A radio antenna, a straight rod 2.6 mm thick and 156 mm long, lies across the top of an aircraft's wing. Design the clip that holds it; two per aircraft, so 200 a year.

The rod's axis runs spanwise, 155 mm behind the leading edge and 24.7 mm above the wing's flat underside. Below it the painted upper surface is about 22 mm up, and falls aft at roughly 10°: 22.9 mm at 150 mm back, 18.4 mm at 175 mm. The wing has a foam core, so it can't take screws. The clips sit 40 mm to each side of the rod's middle. They must not disturb the radio signal. The only loads are airflow and handling, in dry weather and sun.

The clip must not conduct, and must hold to a sloping painted surface without screws. It is therefore a small saddle of sintered PA12, glued on.

The rod is glued into both clips first, while they lie upside down on a flat table. Once that glue has set, they go down on the wing together. In its seat the rod clears the paint by about 1.3 mm, so if it were laid on the wing first, it would stay that much too low in the slot. A slot 2.7 mm wide, open below, ends in a round seat of the same width, so the rod has 0.1 mm of play for glue. About 1.6 mm of material remains above it.

The clip is 9 mm along the rod and 12 mm across. That leaves a foot of over 4 mm on each side of the slot for the bond. The underside is cut to the wing's own curve, so both feet bear fully although the surface slopes. Rounded corners and a 1.5 mm radius round the top keep it from snagging hands or cloths.

The part in CadQuery (millimetres):

```python
"""Antenna clip."""

import math
from itertools import accumulate
import cadquery as cq

GLUE = 0.1  # play of the glued rod in its seat and slot
CHORD = 250
EDGE = 1.5
FOIL_TOP = [(0, 6), (2.5, 11), (6, 14.3), (12.5, 18.6), (25, 23.5), (50, 28.2), (75, 29.2), (100, 28.5), (125, 26.3), (150, 22.9), (175, 18.4), (200, 13.2), (225, 7.4), (CHORD, EDGE)]
FOIL_CHIN = [(2.2, 2.2), (7, 0.4), (13, 0)]  # flat from here aft
ANTENNA_AT = (-80, -155, 24.7)
ANTENNA_D = 2.6


def wing_body(x0, x1):
    points = [(-aft, up) for aft, up in FOIL_TOP[::-1] + FOIL_CHIN]
    run = [0, *accumulate(math.dist(a, b) for a, b in zip(points, points[1:]))]
    start = tuple((b - a) / run[1] for a, b in zip(points[0], points[1]))
    return (
        cq.Workplane("YZ", origin=(x0, 0, 0))
        .spline(points, tangents=[start, (-1, 0)], parameters=run, scale=False)
        .lineTo(-CHORD, 0)
        .close()
        .extrude(x1 - x0)
    )


y, z = ANTENNA_AT[1:]
seat_d = ANTENNA_D + GLUE

clip = (
    cq.Workplane("XY", origin=(0, y, z - 6))
    .box(9, 12, 9, centered=(True, True, False))
    .edges("|Z")
    .fillet(4)
    .faces(">Z")
    .edges()
    .fillet(1.5)
)
seat = cq.Workplane("YZ", origin=(-5, y, z)).circle(seat_d / 2).extrude(10)
slot = cq.Workplane("XY", origin=(0, y, z - 6)).box(10, seat_d, 6, centered=(True, True, False))

result = clip.cut(wing_body(-10, 10)).cut(seat).cut(slot)
```
